- Job: closes the top of a model loader's hollow lift arm and ties its two side plates together.
- Datum: the arm's rear pivot; x forward, z up.
- Side plates: steel, 1.5 mm thick, 8 mm apart inside. Their top edge runs through (-5, 5.5), (20.5, 2.5), (55.5, -26.5) and (156.5, -53.5), rounded by 30 mm at the second point and 50 mm at the third.
- A 6 mm bush crosses the arm at the datum.
- Two 3 mm hoses leave through the top between x = 90.5 and 110.5. More hoses run inside.
- Load: a cylinder pushes the arm with 157 N at (25, -33); knocks come from the side.
- Environment: damp sand; the arm is painted.
- Number: 600 a year.

Two thin plates need a tie that follows their curved edge and leaves room for hoses. A strip of 1 mm 304 stainless does this. It is laser-cut flat and rolled to the 30 and 50 mm radii, so no forming tool is needed.

The strip is 8 mm wide and fills the gap. Two 6 mm tabs on each edge, one near each end, lie in notches in the plates' top edges and end flush outside. The strip's shoulders beside the tabs set the spacing. The notches fix its place along the arm and its depth, but they are open at the top, so the strip is clamped down for welding. All tabs sit on straight stretches, because a tab on a bend would not lie flat in a straight notch.

The outer face follows the plates' edge. The strip starts 3.5 mm ahead of the pivot, about 2 mm clear of the bush, and stops at x = 90.5 to leave the hoses their opening.

CAD program (build123d, mm):

```python
"""Top web. x runs forward, z up; the arm's rear pivot stands at x = 29.5, z = 133.5, and y = 0 is midway between the side plates."""

from math import atan2, cos, degrees, dist, radians, sin, tan
from build123d import *

def polar(p, length, angle):
    return p[0] + length * cos(radians(angle)), p[1] + length * sin(radians(angle))


def bearing(p, q):
    return degrees(atan2(q[1] - p[1], q[0] - p[0]))


def at_x(p, q, x):
    return x, p[1] + (q[1] - p[1]) * (x - p[0]) / (q[0] - p[0])


def at_z(p, q, z):
    return p[0] + (q[0] - p[0]) * (z - p[1]) / (q[1] - p[1]), z


SHEET = 1.5  # the arm's side plates
ARM_IN = 37
ARM_OUT = 48
WEB_T = 1
ARM_GAP = ARM_OUT - ARM_IN - 2 * SHEET
HEEL, CREST, SADDLE, KNEE = (24.5, 139, 5), (50, 136, 30), (85, 107, 50), (186, 80, 2.5)
CHIN, ARCH, EAR, PIT, NAPE = (186, 63.5, 2.5), (67.5, 99.5, 12), (62.8, 69.3, 4.2), (42, 127.5, 10), (24.5, 128.3, 5)
ARM_REAR = [SADDLE, CREST, HEEL, NAPE, PIT, (47.7, 97.6, 2), (58.3, 93.1, 1.5), (53.3, 69.3, 4.2), EAR, ARCH]
TOP_WEB = [at_x(SADDLE, KNEE, 120), SADDLE, CREST, at_x(HEEL, CREST, 33)]
KNEE_WEB = [(KNEE[0], 67), KNEE, at_x(SADDLE, KNEE, 140)]
LOWER_WEB = [at_z(EAR, ARCH, 81), ARCH, at_x(ARCH, CHIN, 180)]
PIT_WEB = [at_x(NAPE, PIT, 31), PIT, at_z(PIT, ARM_REAR[5], 117)]
WEBS = {  # each with its tabs in both arm plates: flange, start and length
    "top": (TOP_WEB, [(0, 4, 6), (2, 10, 6)]), "knee": (KNEE_WEB, [(1, 5, 6), (1, 40, 6)]),
    "lower": (LOWER_WEB, [(1, 20, 6), (1, 100, 6)]), "pit": (PIT_WEB, [(0, 0.5, 2.5), (1, 8.5, 2)]),
}


def corners(points, closed=True):
    """Lines (a, b) and arcs (a, middle, b) round a run of corners."""
    marks, n = [], len(points)
    for k, p in enumerate(points):
        if len(p) < 3 or not closed and k in (0, n - 1):
            marks.append([p[:2]])
            continue
        before, after = bearing(points[k - 1], p), bearing(p, points[(k + 1) % n])
        turn = (after - before + 180) % 360 - 180
        hand, reach = (90 if turn > 0 else -90), p[2] * tan(radians(abs(turn)) / 2)
        start = polar(p, -reach, before)
        marks.append([start, polar(polar(start, p[2], before + hand), p[2], before - hand + turn / 2), polar(p, reach, after)])
    run = []
    for k, mark in enumerate(marks):
        run += [tuple(mark)] * (len(mark) == 3)
        if (closed or k < n - 1) and dist(mark[-1], marks[(k + 1) % n][0]) > 1e-6:
            run.append((mark[-1], marks[(k + 1) % n][0]))
    return run


def face(run):
    made = Face(Wire([Edge.make_line(*part) if len(part) == 2 else Edge.make_three_point_arc(*part) for part in run]))
    return made if made.normal_at().Z > 0 else -made


def outline(points):
    return face(corners(points))


def folded(points, t):
    """The section of a bent sheet: one face runs through the points, the metal lies to their left."""
    near = corners(points, closed=False)
    far = []
    for k, part in enumerate(near):
        first, last = (part, part) if len(part) == 2 else (near[k - 1], near[k + 1])
        ways = [bearing(*first), bearing(part[0], part[-1]), bearing(*last)]
        far.append(tuple(polar(p, t, a + 90) for p, a in zip(part, ways if len(part) == 3 else ways[:2])))
    return face([*near, (near[-1][-1], far[-1][-1]), *(part[::-1] for part in far[::-1]), (far[0][0], near[0][0])])


def tabs(run, spots, t, play=0):
    """The end faces of a bent sheet's tabs; with play, their slots."""
    faces = []
    for k, start, length in spots:
        way = bearing(run[k], run[k + 1])
        ends, faces_at = (start - play / 2, start + length + play / 2), (-play / 2, t + play / 2)
        faces.append(outline([polar(polar(run[k], ends[i], way), faces_at[j], way + 90) for i, j in ((0, 0), (1, 0), (1, 1), (0, 1))]))
    return faces


def make_web(run, spots):
    with BuildPart() as web:
        extrude(Plane.XZ * folded(run, WEB_T), ARM_GAP / 2, both=True)
        for tab in tabs(run, spots, WEB_T):
            extrude(Plane.XZ * tab, ARM_GAP / 2 + SHEET, both=True)
    return web.part


result = make_web(*WEBS['top'])
```
